A camera's lens board rests against this part, which sits inside a rim of four cherry strips, 10 mm thick from front to back. The datum is the board's centre. The board is 96 x 99 mm, 2.04 mm thick with paint, and carries an 82 mm ring that stands 2 mm off its back and must enter a close opening to stop light. It tips in behind a lip at the bottom, and a latch slides across the rim's front face above it. A bellows plate fastens flat across the back of part and rim, by 2.2 mm screws at ±33 mm across and ±36 mm up. Screws of 1.6 mm enter 6.2 mm into each side, 45.5 mm above centre and 29.5 and 44.5 mm below. Lenses weigh up to 600 g. Damp and dry seasons must not pinch the board. 200 a year.

Solid cherry of this height could move more than 1 mm across its grain, and the board has only 0.4 mm to spare. So the seat is routed from plywood, 96.4 x 99.4 mm.

Its back must be flush with the strips to carry the bellows plate, so its thickness sets the recess in front. At 7.7 mm it leaves 2.3 mm. The painted board then lies 0.26 mm below the rim, which lets the latch pass and gives the board a little room to tip.

The 83 mm throat clears the ring by 0.5 mm all round. At mid-height only 6.7 mm of wood is left beside it, so the side screws belong well above and below it, where they are. The pilots for the bellows plate go 5.8 mm deep and stop 1.9 mm short of the front, so no light comes through. Matt black paint kills reflections.

CAD program (OpenSCAD, mm):

```openscad
// Lens frame. The lens board's seat. The four cherry strips are glued round it flush with its back, and make the recess.
//
// The origin is the middle of the rim's back, 1.5 mm above the lens board's centre; y points up and z to the front.

$fn = 96;
eps = 0.01;

SIDES = [1, -1]; // right, left
LEAF_T = 1.0;
SLIM = [1.6, 10];
PAN = [2.2, 6.5];
FRAME_W = 102;
FRAME_T = 10;
FRAME_AT = 99.5;
BOARD_W = 96;
BOARD_H = 99;
BOARD_AT = 98;
RECESS = 2.3; // room for the painted board to tip behind the lip
THROAT_D = 83;
STRIP_AT = 98.5;
SEAT_W = BOARD_W + 0.4;
SEAT_T = FRAME_T - RECESS;
SEAT_LOW = BOARD_AT - FRAME_AT - BOARD_H / 2;
SEAT_HIGH = BOARD_AT - FRAME_AT + BOARD_H / 2 + 0.4;

STRIP_HOLES = [[45, 0], [-30, 0], [-45, 0]];
MOUTH_HOLES = [for (s = SIDES, t = SIDES) [s * 33, t * 36]];


// Pilot holes for wood screws, along z.
module pilots(places, screw) {
    for (p = places)
        translate(p)
            cylinder(d = round(0.7 * screw[0] * 10) / 10, h = screw[1] + 0.3);
}

module seat() {
    translate([-SEAT_W / 2, SEAT_LOW, 0])
        cube([SEAT_W, SEAT_HIGH - SEAT_LOW, SEAT_T]);
}

module throat() {
    translate([0, BOARD_AT - FRAME_AT, -eps])
        cylinder(d = THROAT_D, h = SEAT_T + 2 * eps, $fn = 288);
}

module strip_pilots() {
    translate([-FRAME_W / 2 - LEAF_T, STRIP_AT - FRAME_AT, FRAME_T / 2])
        rotate([90, 0, 90])
            pilots(STRIP_HOLES, SLIM);
}

module mouth_pilots() {
    translate([0, BOARD_AT - FRAME_AT, -LEAF_T])
        pilots(MOUTH_HOLES, PAN);
}

difference() {
    seat();
    throat();
    strip_pilots();
    mirror([1, 0, 0]) strip_pilots();
    mouth_pilots();
}
```
